A steered wheel of a 42 t carrier swivels on this pin. Heights are along the pin, from the lower face of the axle's eye.

- The eye is honed to 45.00 mm and reaches from 0 to 125 mm. The pin must stay fast in it.
- The knuckle turns on two bronze bushes, bore 45.10 mm when fitted, from −75 to −21 and from 128 to 182 mm.
- The pin goes in from above, through the upper bush.
- A steering arm closes the knuckle at −75 mm. At 182 mm lies a plain cap on half of the pins, and on the others the face of an angle sensor, which reads a 3 mm thick magnet on the pin's end across a 1 mm gap.
- Worst load: braking at 0.5 g puts 77 kN on the lower bush.
- Greased, with some grit and water.
- 400 a year.

Assembly decides the shape: the pin has to pass the upper bush before it reaches the eye, so it is a plain cylinder of one diameter. Ground to 45.04 mm, it presses into the eye with 0.04 mm of interference and leaves 0.06 mm of play in the bushes.

The 77 kN acts at the lower bush's middle, 48 mm below the eye, and bends the pin with 3.7 kNm. On 45 mm this gives about 410 MPa, which calls for a strong steel: quenched and tempered 42CrMo4 yields at 650 MPa or more. The surface is induction-hardened against wear in the bushes, then ground.

The pin is 251 mm long. Its upper end stops at 178 mm, which leaves the 3 mm for the magnet and the 1 mm gap. The lower end stops 2 mm above the steering arm. Chamfers of 2 mm at both ends guide it into the press fit.

The model, in FreeCAD:

```python
"""Kingpin."""

import FreeCAD as App
import Part
from FreeCAD import Vector

KINGPIN_D = 45
KNUCKLE_Z = (-75, 182)

KINGPIN_Z, KINGPIN_R = (KNUCKLE_Z[0] + 2, KNUCKLE_Z[1] - 4), (KINGPIN_D + 0.04) / 2
KINGPIN = [(0, KINGPIN_Z[0]), (KINGPIN_R - 2, KINGPIN_Z[0]), (KINGPIN_R, KINGPIN_Z[0] + 2), (KINGPIN_R, KINGPIN_Z[1] - 2), (KINGPIN_R - 2, KINGPIN_Z[1]), (0, KINGPIN_Z[1])]

points = [Vector(r, 0, z) for r, z in KINGPIN]
profile = Part.Face(Part.makePolygon(points + points[:1]))

result = profile.revolve(Vector(0, 0, 0), Vector(0, 0, 1), 360)
Part.show(result)
```
